This part closes the top of a transport robot's body, under its raised load deck. It passes the deck's load to the frame.

Datum: midway between the drive wheels, +y to the rear.
- Below: frame flanges with M6 nuts at (±70, ±154) and (±185, ±154), and end plates with M4 nuts at (±55, ±255) and (±145, ±255).
- Above: a column at (0, 108), with M8 threads on 104 by 40 mm, and a post at (0, −150), with two M5 threads 12 mm apart. The front frame flange lies right under the post.
- A scanner at (0, −197): four M3 screws on 49 mm square, and a 50 mm can that hangs through.
- Cables rise at (0, 40) in a 30 mm grommet, under a cover screwed from below at (0, −12) and (±110, 175).
- A body rim with foam tape covers the edge. Its opening is 430 by 540 mm.
- The deck carries 100 kg and 250 N sideways, 127 mm above this plate. Wiped daily.

The column gets most of the deck's load: 981 × 139.5 / 258 = 530 N with the payload centred at y −10.5. The post's share goes straight into the frame flange beneath it.

The plate is 6061, 5 mm thick, laser-cut and drilled. The sunk heads rule out thin sheet: an M6 head is 3.7 mm deep and would break through 3 mm sheet. It also gives the scanner's M3 screws 5 mm of thread, so they need no nuts. In aluminium the large plate stays light.

At 452 by 554 mm it reaches 11 mm under the rim at the sides and 7 mm at the ends, enough for the foam tape.

The frame and end-plate screws are countersunk from above, which leaves a flat surface to wipe. The post's two are countersunk from below, because the frame flange lies against the plate there. The column's holes are plain 9 mm, for screws from below.

CAD program (build123d, mm):

```python
"""Top plate."""

from build123d import *

SIDES = (1, -1)


def paired(*points):
    """Each point and its mirror image in x."""
    return [(s * x, *rest) for x, *rest in points for s in SIDES]


def corners(w, h, x=0, y=0):
    return [(x + s * w / 2, y + end * h / 2) for end in (-1, 1) for s in SIDES]


PEDESTAL_BOSSES = [(0, -12), *paired((110, 175))]
LIDAR_Y = -197
LIDAR_PITCH = 49
LIDAR_CAN = (50, 28)  # the part that hangs under the top plate
POST_Y = -150
POST_PITCH = 12
TOP_T = 5
TOP_PLATE = (452, 554, 45)
GROMMET_D = 30
TOP_SCREWS = paired(*[(x, s * 154) for x in (70, 185) for s in SIDES])
END_SCREWS = paired((55, -255), (145, -255))
COLUMN_Y = 108
COLUMN_PITCH = (104, 40)
RISER = (0, 40)  # where the deck's cables come up inside the pedestal
CLEAR = {3: 3.4, 4: 4.5, 5: 5.5, 6: 6.6, 8: 9}  # clearance holes
SINK = 2.24  # ISO 10642 head, in diameters
UP = (0, 0, 1)
DOWN = (0, 0, -1)


def facing(way, *points):
    """Places at the points, their z along `way`."""
    return [Plane(p, z_dir=way).location for p in points]


def level(points, z):
    return [(x, y, z) for x, y in points]


def in_line(at, dx=0, dy=0):
    return [(at[0] + s * dx / 2, at[1] + s * dy / 2) for s in SIDES]


def holes(points, d, depth, way=UP):
    with Locations(*facing(way, *points)):
        Hole(d / 2, depth)


def countersinks(points, d, depth, way=UP):
    with Locations(*facing(way, *points)):
        CounterSinkHole(CLEAR[d] / 2, SINK * d / 2, depth, 90)


COLUMN_SCREWS, POST_SCREWS = corners(*COLUMN_PITCH, y=COLUMN_Y), in_line((0, POST_Y), dy=POST_PITCH)
LIDAR_SCREWS = corners(LIDAR_PITCH, LIDAR_PITCH, y=LIDAR_Y)
END_PLATE_SCREWS = END_SCREWS + [(x, -y) for x, y in END_SCREWS]

with BuildPart() as plate:
    with BuildSketch():
        RectangleRounded(*TOP_PLATE)
    extrude(amount=TOP_T)
    holes([(0, LIDAR_Y, 0)], LIDAR_CAN[0] + 1, TOP_T)
    holes([(*RISER, 0)], GROMMET_D, TOP_T)
    holes(level(LIDAR_SCREWS, 0), 3, TOP_T)
    holes(level(COLUMN_SCREWS, 0), CLEAR[8], TOP_T)
    holes(level(PEDESTAL_BOSSES, 0), 4, TOP_T)
    countersinks(level(TOP_SCREWS, TOP_T), 6, TOP_T)
    countersinks(level(END_PLATE_SCREWS, TOP_T), 4, TOP_T)
    countersinks(level(POST_SCREWS, 0), 5, TOP_T, DOWN)

result = plate.part
```
